- A toy robot's hand. Folded inward, it is half of the truck's grille and bumper, so its back must look the part.
- Datum: wrist pin's axis and the floor of the forearm's slot; mm.
- Slot 22 high, with a wall 5.6 from the axis. Above and below it, the forearm's corner stands 9.1 from the axis, and the hand must swing round it. Pin 2.5. The hand turns 90°. A 2 × 1.5 O-ring on the pin must hold it against 2 N mm.
- Folded in, the hand meets the opposite one 46.1 from the axis. That one carries a tab 6.5 wide, 4.2 thick and 3.2 long, centred 6.7 up, from 4.1 ahead of the axis to 0.1 behind it. A groove 0.4 deep crosses the tab's rear. Its own socket, 9 wide, is centred 19.3 up.
- The two hands hold each other with about 8 N. One may arrive after the other, on an arc.
- 60,000 a year.

The opposite hand offers a tab below and a socket above, so this one has the socket below and the tab above, and each locks the other.

In the socket lies a springy tongue, 10.2 long and 1.5 thick, with a nib that drops 0.35 into the tab's groove. The tab lifts it at the nib's inner edge, 7.8 from the root. Bent there by that much it strains 3 × 1.5 × 0.35 / (2 × 7.8²) = 1.3 %, about half of ABS's strain at yield, so it takes this again and again. The tab tapers at its tip and the socket has lead-ins, so a hand that comes in on an arc finds its way.

The back is a plate 29 wide and 2.6 thick, with six grooves as the grille. Behind it stand fingers, a palm with a round grip, and a thumb. They are hollowed where they would be thick.

At the wrist a tongue of radius 5.5 fills the slot with 0.25 play at each end. A pocket of 4.7 in its lower end squeezes the O-ring round the pin. It is moulded with the ribbed back in the cavity.

The model, in CadQuery:

```python
"""Left hand."""

import math
import cadquery as cq

WALL = 1.7
DRAFT, RIB_DRAFT = 1.0, 0.6
EDGE_DRAFT = 3.5
LINE_W = 0.7
LINE_DEPTH = 0.35
PIN_EYE = 2.7
END_PLAY = 0.25
RING_POCKET = (4.7, 1.9)  # for a small ring, stretched on a pin
WRIST_NOTCH, WRIST_R = (12, 3, 25), 5.5  # the forearm's slot: depth from the forearm's inner face, z from and to; the radius of the tongue in it
HAND_TIP, HAND_ROOT, HAND_W, HAND_Z, HAND_FACE, HAND_PLATE, HAND_PALM = -46, -10, 29, 16, -6.8, 2.6, 8.8
HAND_GROOVES, HAND_GROOVE, HAND_PITCH = 6, (-44, -16.5, 2.4, 1.1), 3.7
GRIP, THUMB = (-29, 2.5, 5.2), [(-12, -4.8), (-20.5, -4.8), (-23.5, 3), (-21.5, 11.5), (-14, 11.5), (-10.8, 3)]
FINGER_GAP = (4.6, 1.2, 5, 2)  # from the middle, wide, long, deep
THUMB_H, HAND_TAB, HAND_LIP = 6, (4.2, 6.5, 3.2, 6.3), 0.3  # the tab: thick, wide, long, from the middle; the back overhangs the finger tips
TAB_TAPER, SOCKET_W, SOCKET_LEAD = 1.8, 9, 1  # an arm that comes in on its arc finds the other hand
CATCH, CATCH_NIB, CATCH_BARB, CATCH_SLIT = (10.2, 4.4, 1.5), 2.4, 0.35, 1  # the tongue's length, width at the root and thickness


def across(axis, at):
    """The workplane square to an axis. Its coordinates are (y, z) for x, (x, z) for y and (x, y) for z."""
    name = {"x": "YZ", "y": "XZ", "z": "XY"}[axis]
    return cq.Workplane(name, origin=tuple(at * (axis == a) for a in "xyz"))


def span(u0, u1, v0, v1):
    return [(u0, v0), (u1, v0), (u1, v1), (u0, v1)]


def pad(points, axis, start, end, lean=0, corner=0):
    """An outline extruded along an axis; its sides lean in by the draft from start to end."""
    sketch = cq.Sketch().polygon([*points, points[0]])
    if corner:
        sketch = sketch.vertices().fillet(corner)
    length = start - end if axis == "y" else end - start  # the XZ plane faces -y
    return across(axis, start).placeSketch(sketch).extrude(length, taper=lean)


def hand_hollows():
    z0, z1 = HAND_Z - HAND_W / 2 + 0.7, HAND_Z + HAND_W / 2 - 0.7
    back = HAND_FACE + HAND_PLATE
    return [pad(span(HAND_TIP + HAND_LIP + WALL, HAND_ROOT - 2.2, z0 + 2, z1 - 2), "y", back, 20, -RIB_DRAFT, 1),
            pad(span(HAND_ROOT + 0.2, WRIST_R - 2, WRIST_NOTCH[1] + 4.4, WRIST_NOTCH[2] - 3.2), "y", -WRIST_R + 2.6, 20, -DRAFT, 1),
            pad(span(-19.8, -15, z1 + 0.9, z1 + THUMB_H - 3), "y", -1, 20, -DRAFT, 0.8)]


def thumb_wedge():
    """All that lies between the sides of the thumb's foot, in front of its ridge."""
    (left, ridge), (right, _) = THUMB[2], THUMB[5]
    deep = 10
    out = deep * math.tan(math.radians(EDGE_DRAFT))
    return pad([(left, ridge), (right, ridge), (right + out, ridge - deep), (left - out, ridge - deep)], "z", 0, 50)


def wrist_pocket():
    return cq.Workplane("XY").circle(RING_POCKET[0] / 2).extrude(WRIST_NOTCH[1] + END_PLAY + RING_POCKET[1])


def catch_sizes(tab):
    """Of the tongue in the socket: the way that it points along z, z of its root and of its free end, and y of its underside."""
    free = HAND_Z - tab * (HAND_TAB[3] + 1.7)
    return -tab, free + tab * CATCH[0], free, HAND_FACE + HAND_PLATE + HAND_TAB[0] + 0.2


def hand_socket(tab):
    """The window in the finger tips with its lead-ins, and the slits that free its tongue."""
    way, root, free, under = catch_sizes(tab)
    face, back, top = HAND_TIP + HAND_LIP, HAND_FACE + HAND_PLATE, under + CATCH[2]
    near, far = (HAND_Z + way * (HAND_TAB[3] + s * SOCKET_W / 2) for s in (-1, 1))
    nib, low = free - way * CATCH_NIB, under - 0.1 - CATCH_BARB
    window = [(back, near), (back, far), (top + CATCH_SLIT, far), (top + CATCH_SLIT, root), (top, root), (top, free), (low, free), (low, nib), (under, nib), (under, root),
              (under - CATCH_SLIT, root), (under - CATCH_SLIT, near)]
    leads = [pad([(face - 0.1, z + s * (SOCKET_LEAD + 0.1)), (face + SOCKET_LEAD + 0.5, z - s * 0.5), (face - 0.1, z - s * 0.5)], "y", back, under) for z, s in ((near, -way), (far, way))]
    ramp = pad([(face - 0.1, low + 0.7), (face + 1.1, low - 0.1), (face - 0.1, low - 0.1)], "z", nib - way, free + way)
    return [pad(window, "x", face - 0.1, face + CATCH[1] + 0.1), *leads, ramp]


def hand_tab(tab):
    """Tapered both ways at its tip; the groove across its back takes the nib of the other hand's catch."""
    thick, wide, long, aside = HAND_TAB
    face, tip, front, z = HAND_TIP + HAND_LIP, HAND_TIP - long, HAND_FACE + HAND_PLATE + 0.1, HAND_Z + tab * aside
    rear, barb = front + thick, HAND_TIP - HAND_LIP - WALL - 0.1
    groove = rear - CATCH_BARB - 0.05
    side = [(face + 1, front - 0.5), (HAND_TIP, front - 0.5), (HAND_TIP, front), (HAND_TIP - 0.8, front), (tip, front + 0.7), (tip, rear - 0.4), (barb - 0.75, rear), (barb - 0.65, rear), (barb, groove), (face + 1, groove)]
    half = [(face + 1, wide / 2), (tip + TAB_TAPER, wide / 2 - 0.1), (tip, wide / 2 - TAB_TAPER)]
    plan = [*((x, z + w) for x, w in half), *((x, z - w) for x, w in half[::-1])]
    return pad(side, "z", z - wide, z + wide).intersect(pad(plan, "y", front - 1, rear + 1))


def hand(tab):
    """The origin is on the wrist's axis, 3 below the floor of the forearm's slot; tab is 1 if the plug lies on the thumb's side, -1 if the socket does."""
    z0, z1 = HAND_Z - HAND_W / 2, HAND_Z + HAND_W / 2
    back, face = HAND_FACE + HAND_PLATE, HAND_TIP + HAND_LIP

    # the ribbed back, which is half of the truck's grille
    part = pad(span(HAND_TIP, HAND_ROOT, z0, z1), "y", HAND_FACE, back, corner=1.2)
    part = part.faces("<Y").edges().chamfer(0.7)
    x0, x1, w, deep = HAND_GROOVE
    field = HAND_GROOVES * HAND_PITCH / 2
    part = part.cut(pad(span(x0, x1 + 0.8, HAND_Z - field - 0.2, HAND_Z + field + 0.2), "y", HAND_FACE - 1, HAND_FACE + 0.3, corner=1))
    for k in range(HAND_GROOVES):
        z = HAND_Z + (k - (HAND_GROOVES - 1) / 2) * HAND_PITCH
        part = part.cut(pad(span(x0 + 0.5, x1, z - w / 2 - 0.2, z + w / 2 + 0.2), "y", HAND_FACE, HAND_FACE + deep + 0.3, 25))

    # fingers and palm, with the round grip between them
    body = pad(span(face, HAND_ROOT - 0.3, z0 + 0.7, z1 - 0.7), "y", back, HAND_PALM, RIB_DRAFT)
    part = part.union(body.faces(">Y").edges().chamfer(0.7))
    x, y, r = GRIP
    part = part.cut(across("z", z0 - 1).center(x, y).circle(r).extrude(HAND_W + 2))
    part = part.cut(pad([(x - r + 0.02, y), (x + r - 0.02, y), (x + r + 1, 14), (x - r - 1, 14)], "z", z0 - 1, z1 + 1))

    # the thumb, ridged at its widest
    (left, ridge), (right, _) = THUMB[2], THUMB[5]
    y0, y1 = ridge - 15, ridge + 15
    eaves = z1 + THUMB_H - 15 * 0.25
    low0, low1 = (z1 - 2 + 0.2 * (v - HAND_PALM + 2) for v in (y0, y1))
    roof = pad([(y0, low0), (y1, low1), (y1, eaves), (ridge, z1 + THUMB_H), (y0, eaves)], "x", -40, 0)
    thumb = pad(THUMB, "z", z1 - 2, z1 + THUMB_H + 1, 6).intersect(roof)
    foot = pad(span(left - 1, right + 1, z1 - 2, z1), "y", back, ridge, DRAFT).intersect(thumb_wedge())
    part = part.union(thumb).union(foot)

    # the tongue in the forearm's slot, with a seam along it
    tongue = (
        across("z", WRIST_NOTCH[1] + END_PLAY)
        .moveTo(HAND_ROOT - 1, -WRIST_R)
        .lineTo(0, -WRIST_R)
        .threePointArc((WRIST_R, 0), (0, WRIST_R))
        .lineTo(HAND_ROOT - 1, WRIST_R)
        .close()
        .extrude(WRIST_NOTCH[2] - WRIST_NOTCH[1] - 2 * END_PLAY)
    )
    part = part.union(tongue)
    seam = (WRIST_NOTCH[1] + WRIST_NOTCH[2]) / 2
    part = part.cut(pad(span(HAND_ROOT, 0, seam - LINE_W / 2, seam + LINE_W / 2), "y", -WRIST_R - 1, LINE_DEPTH - WRIST_R))
    pin_eye = across("z", -5).circle(PIN_EYE / 2).extrude(31)
    for hollow in [*hand_hollows(), wrist_pocket(), pin_eye]:
        part = part.cut(hollow)

    # tab and socket that lock the two hands as the bumper; the socket's tongue tapers from a block behind the finger tips
    way, root, free, under = catch_sizes(tab)
    plan = [(face + 1, root - way * WALL), (face + CATCH[1], root - way * WALL), (face + CATCH[1], root + way * 2), (face + WALL - 0.1, free - way * CATCH_NIB), (face + 1, free - way * CATCH_NIB)]
    part = part.union(hand_tab(tab)).union(pad(plan, "y", back, under + CATCH[2]))
    for opening in hand_socket(tab):
        part = part.cut(opening)

    # the gaps between the fingers
    aside, wide, long, deep = FINGER_GAP
    gaps = cq.Workplane("XY").pushPoints([(HAND_TIP, HAND_PALM, HAND_Z + s * aside) for s in (-1, 1)]).box(2 * long, 2 * deep, wide)
    return part.cut(gaps)


result = hand(1)
```
